The steel lid of a blast pot is a flat disc, 216 mm across and 3 mm thick, and it's lifted by a line above its centre. Design what joins disc and line.

The line ends in a forked jaw with a 4 mm gap. A 5 mm screw pin crosses it. The gap is open for 9.5 mm above the pin, and the jaw's cheeks reach 6 mm below it. Take the disc's top face, at its centre, as zero. The lid normally weighs about 1 kg, but if it jams the lifting gear can pull with 170 N. The pull should spread across the disc so that it stays flat. Nothing may reach the disc's edge, which runs down a funnel. People handle it with gloves, outdoors. 30 a year.

A single upright plate can be both lifting eye and stiffener. It's S235, which welds readily to the steel disc. It's 3 mm thick, which leaves 1 mm of play in the jaw's 4 mm gap. A 4 mm plate would fill the gap, with no room for the paint that it needs outdoors or for sheet that runs slightly thick.

The base is 170 mm long, so the pull enters the disc over most of its width while each end stops 23 mm short of the edge. Bending is greatest in the middle, so the plate rises from low ends to a rounded top 22 mm high.

The hole is 5.5 mm for the 5 mm pin, 14 mm up. That keeps the jaw's cheeks 8 mm off the disc. The eye's radius is 8 mm, inside the 9.5 mm that the jaw allows. Above the hole 5.25 mm remains, and to tear out the pin would have to shear it on two planes: 170 / (2 × 5.25 × 3) = 5.4 MPa. It's laser cut, then tumbled so that it doesn't catch gloves.

CAD program (FreeCAD, mm):

```python
"""Lid rib, drawn lying flat: x runs along its base, y up from the disc's top face, and z through its thickness."""

import FreeCAD as App
import Part
from FreeCAD import Vector
from math import acos, atan2, cos, degrees, dist, radians, sin

clear = {3: 3.4, 4: 4.5, 5: 5.5, 6: 6.6}
rib_t = 3  # the jaw's gap is 4
rib_l = 170
lid_eye = 14


def polar(radius, angle, centre=(0, 0)):
    return Vector(centre[0] + radius * cos(radians(angle)), centre[1] + radius * sin(radians(angle)), 0)


def tangents(rounds):
    """The outward direction, in degrees, of the straight from each round (x, y, r) to the next."""
    return [degrees(atan2(b[1] - a[1], b[0] - a[0]) - acos((a[2] - b[2]) / dist(a[:2], b[:2]))) for a, b in zip(rounds, rounds[1:] + rounds[:1])]


def wrap(*rounds):
    """An outline drawn anticlockwise round circles (x, y, r); a negative r is a hollow."""
    ways, edges = tangents(rounds), []
    for k, (x, y, r) in enumerate(rounds):
        sweep = (ways[k] - ways[k - 1]) % 360 - 360 * (r < 0)
        edges.append(Part.Arc(*(polar(r, ways[k - 1] + sweep * part, (x, y)) for part in (0, 0.5, 1))).toShape())
        ahead = rounds[(k + 1) % len(rounds)]
        edges.append(Part.LineSegment(polar(r, ways[k], (x, y)), polar(ahead[2], ways[k], ahead)).toShape())
    return Part.Face(Part.Wire(edges))


rib = wrap((2 - rib_l / 2, 2, 2), (rib_l / 2 - 2, 2, 2), (0, lid_eye, 8)).extrude(Vector(0, 0, rib_t))
rib = rib.cut(Part.makeCylinder(clear[5] / 2, rib_t, Vector(0, lid_eye, 0)))

result = rib
Part.show(result)
```
